Design the block that rides in an open linear actuator and carries a scanning plate. Travel is along x, with x = 0 at the block's middle; the ball screw lies at y = 0, z = 11.5 mm; the channel's foot is z = 0.

- Rail blocks: four, 16 x 12 mm, tops at z = 9, centred at x ±8.5, y ±14. Each has two M2 threads, 1.5 mm deep, at y ±4 from its centre. The rail at y = -14 is the datum.
- Channel: floor at z = 3, walls at y ±22 up to z = 21.
- Ball nut: 12 mm body, 12.5 mm long, flange on the +x end, two M3 screws at y ±9.
- Plate: underside at z = 23, M3 screws at (±13, ±14), 3 mm dowels at (0, ±14).
- Sensor flags: one M2 screw at each end, y 14.3, z 12.5.

Thrust is 42 N at most in use and 85 N in a stall; the pitching moment reaches 2.7 N m. The plate must stay in line with the travel. Dry laboratory; 80 a year.

The plate's direction depends on this block, so it needs a true reference and not just screw holes. A keel reaches down between the rails: its flank at y = -8 lies against the datum rail's two blocks, while the other flank keeps 0.5 mm of room.

The block is milled from 6061-T6, 34 x 42.6 mm, which leaves 0.7 mm to each channel wall. Its top stands 2 mm above the walls, so the plate clears them.

Pitching loads each rail block with 2.7 / 0.017 / 2 = 79 N, shared by two M2 screws. Their heads sit in counterbores 3.4 mm deep, so that screws of exactly 12 mm enter the shallow threads by 1.4 mm, 0.1 mm short of bottoming. Bought screws vary by 0.35 mm either way: the longest would enter 1.75 mm, so it would bottom and not clamp the block. Each screw must be measured, and any over 12 mm filed to 11.9 mm, before it is fitted.

The nut's bore is 12.3 mm, 0.3 mm over its body. The nut can find the screw's line before it is tightened. The dowels press in 3 mm and stop on a step.

CAD program (OpenSCAD, mm):

```openscad
// Carriage.

$fn = 96;

PITCH = [[1.6, 0.35], [2, 0.4], [2.5, 0.45], [3, 0.5], [4, 0.7], [6, 1]];
CLEAR = [[2, 2.4], [2.5, 2.9], [3, 3.4], [4, 4.5], [6, 6.6]];  // ISO 273, medium
COUNTERBORE = [[2, 4.2], [2.5, 5], [3, 6], [4, 8], [6, 11]];
TIGHT = -0.02;
LEAD_IN = 0.3;
STAGE_H = 23;  // from an actuator's foot to its carriage's top
// MGN5C
SIZE_5_TOP = 6;
SIZE_5_BLOCK = 12;
SIZE_5_HOLES = [[0, -4], [0, 4]];
FLOOR = 3;
AXIS_H = 11.5;
GUIDE_Y = 14;
CAR_L = 34;
CAR_W = 42.6;
CAR_BOSS = 15;
CAR_KEEL = 4;
CAR_UNDER = FLOOR + SIZE_5_TOP;
CAR_DATUM = SIZE_5_BLOCK / 2 - GUIDE_Y;
CAR_BLOCKS = [for (y = [-GUIDE_Y, GUIDE_Y], x = [-8.5, 8.5]) [x, y]];
CAR_SCREWS = [for (b = CAR_BLOCKS, h = SIZE_5_HOLES) b + h];
CAR_SEAT = 19.6;
CAR_TAPS = [for (x = [-13, 13], y = [-14, 14]) [x, y]];
CAR_DOWELS = [[0, -14], [0, 14]];  // they set the plate's direction
CAR_PIN = 3;
NUT_D = 12;
NUT_PCD = 18;
NUT_BORE = NUT_D + 0.3;
FLAG_Y = 17.5;
FLAG_Z = 12.5;
FLAG_SCREW = 3.2;  // from the blade's middle
SIDES = [-1, 1];
FLAG_SCREWS = [[FLAG_Y - FLAG_SCREW, FLAG_Z]];
NUT_SCREWS = [for (side = SIDES) [side * NUT_PCD / 2, AXIS_H]];
eps = 0.01;

module level(z, points) {
    for (p = points)
        translate([p[0], p[1], z]) children();
}

// Places on an end face, given as [y, z]; side is 1 for +x and -1 for -x.
module across(side, points) {
    for (p = points)
        translate([side * CAR_L / 2, p[0], p[1]])
            rotate([0, side * 90, 0]) children();
}

module drill(d, depth) {
    translate([0, 0, -depth]) cylinder(d = d, h = depth + eps);
}

// A blind thread, with its core hole two pitches deeper.
module tap(d, depth) {
    pitch = lookup(d, PITCH);
    drill(d, depth);
    drill(d - pitch, depth + 2 * pitch);
}

module counterbore(d, sink, depth) {
    drill(lookup(d, CLEAR), depth + eps);
    drill(lookup(d, COUNTERBORE), sink);
}

module lead_in(d) {
    translate([0, 0, -LEAD_IN - eps])
        cylinder(r1 = d / 2 - eps, r2 = d / 2 + LEAD_IN + eps, h = LEAD_IN + 2 * eps);
}

// A seat with its lead-in.
module fit(d, depth) {
    drill(d, depth);
    lead_in(d);
}

// A dowel is pressed so deep: there its chamfer meets the step that the reamer leaves.
module pin_seat(d, depth) {
    fit(d + TIGHT, depth - (d - 1) / 10);
    drill(d - 0.2, depth + 0.5);
}

// A rectangle by its sides.
module span(x0, x1, y0, y1) {
    translate([x0, y0]) square([x1 - x0, y1 - y0]);
}

module profile() {
    difference() {
        union() {
            span(-CAR_W / 2, CAR_W / 2, CAR_UNDER, STAGE_H);
            span(CAR_DATUM, CAR_BOSS / 2, CAR_KEEL, CAR_UNDER);
        }
        translate([0, AXIS_H]) circle(d = NUT_BORE);
    }
}

module carriage() {
    difference() {
        rotate([90, 0, 90])
            linear_extrude(height = CAR_L, center = true) profile();
        level(STAGE_H, CAR_SCREWS) counterbore(2, STAGE_H - CAR_SEAT, STAGE_H - CAR_UNDER);
        level(STAGE_H, CAR_TAPS) tap(3, 5);
        level(STAGE_H, CAR_DOWELS) pin_seat(3, CAR_PIN);
        across(1, [[0, AXIS_H]]) lead_in(NUT_BORE);
        across(1, NUT_SCREWS) tap(3, 5.3);
        for (side = SIDES)
            across(side, FLAG_SCREWS) tap(2, 4.2);
    }
}

carriage();
```
